Design the seat between a drone's motor and the round mount at the end of its arm. Take the motor's axis as datum.

Above: the motor's foot is flat and 32 across; 1.5 higher the body widens to 36. It has four M3 threads in a cross at 45 degrees to the arm, one pair 19 apart and the other 25. A 4 mm shaft tail with a 7 mm clip stands 2.5 below the foot.

Below: the mount's top is flat and 42 across. Two M3 screws come up through it, 18 either side of the axis, across the arm. They end 5.75 above the mount's top and have no nuts.

The motor pulls up with 16 N and twists with 0.32 N m at most. It is fitted on the bench, before the seat goes on the mount. Every gram here sits at the end of a long arm. Number needed: 1,200 a year.

Two sets of screws meet here from the same side, so the seat needs threads for one set and flush heads for the other. I make it a 42 mm aluminium disc, 5 thick, turned from bar. That thickness gives the mount screws 5 mm of thread, and their tips pass beside the narrow part of the motor's foot.

The motor's four screws go up through countersinks 6.8 across, so that the disc lies flat on the mount.

The shaft's tail needs a hole in the middle, and mass at the arm's end is dear. I therefore mill a 31 mm window and leave a 9 mm wide tongue under each motor screw. A tongue keeps 1.1 of wall round its countersink, and the rim keeps 1 mm beside the mount screws' threads. Thrust is only 4 N a screw, so the tongues are hardly loaded. The window's corners have a 2.2 radius, which a small end mill can cut.

CAD program (build123d, mm):

```python
"""Motor disc."""

import math
from build123d import *

ON = (Align.CENTER, Align.CENTER, Align.MIN)
DOWN = (0, 0, -1)
SIDES = (-1, 1)
M3, M3_CLEAR = 3, 3.2
MOUNT_D = 42
MOUNT_PITCH = 36
DISC_T, SINK_D = 5, 6.8
DISC_WINDOW_D, DISC_TONGUE, DISC_CORNER = 31, 9, 2.2  # a lightening window under the motor's foot leaves a tongue for each screw
MOTOR_HOLES = [(19 / 2, 45), (25 / 2, 135), (19 / 2, 225), (25 / 2, 315)]  # M3 cross, 19 and 25 mm


def polar(r, angle):
    return r * math.cos(math.radians(angle)), r * math.sin(math.radians(angle))


def facing(at, way):
    """The place of a screw or nut that bears at this point and is reached from this way."""
    return Plane(origin=at, z_dir=way).location


def disc_window():
    with BuildSketch() as window:
        Circle(DISC_WINDOW_D / 2)
        for r, angle in MOTOR_HOLES:
            SlotCenterPoint(polar(MOUNT_D / 2, angle), polar(r, angle), DISC_TONGUE, mode=Mode.SUBTRACT)
        offset(amount=-DISC_CORNER)
        offset(amount=DISC_CORNER)
    return window.sketch


with BuildPart() as disc:
    Cylinder(MOUNT_D / 2, DISC_T, align=ON)
    chamfer(disc.edges().filter_by(GeomType.CIRCLE), 0.3)
    extrude(disc_window(), DISC_T, mode=Mode.SUBTRACT)
    with Locations(*[(0, side * MOUNT_PITCH / 2) for side in SIDES]):
        Hole(M3 / 2)
    with Locations(*[facing((*polar(*hole), 0), DOWN) for hole in MOTOR_HOLES]):
        CounterSinkHole(M3_CLEAR / 2, SINK_D / 2, counter_sink_angle=90)

result = disc.part
```
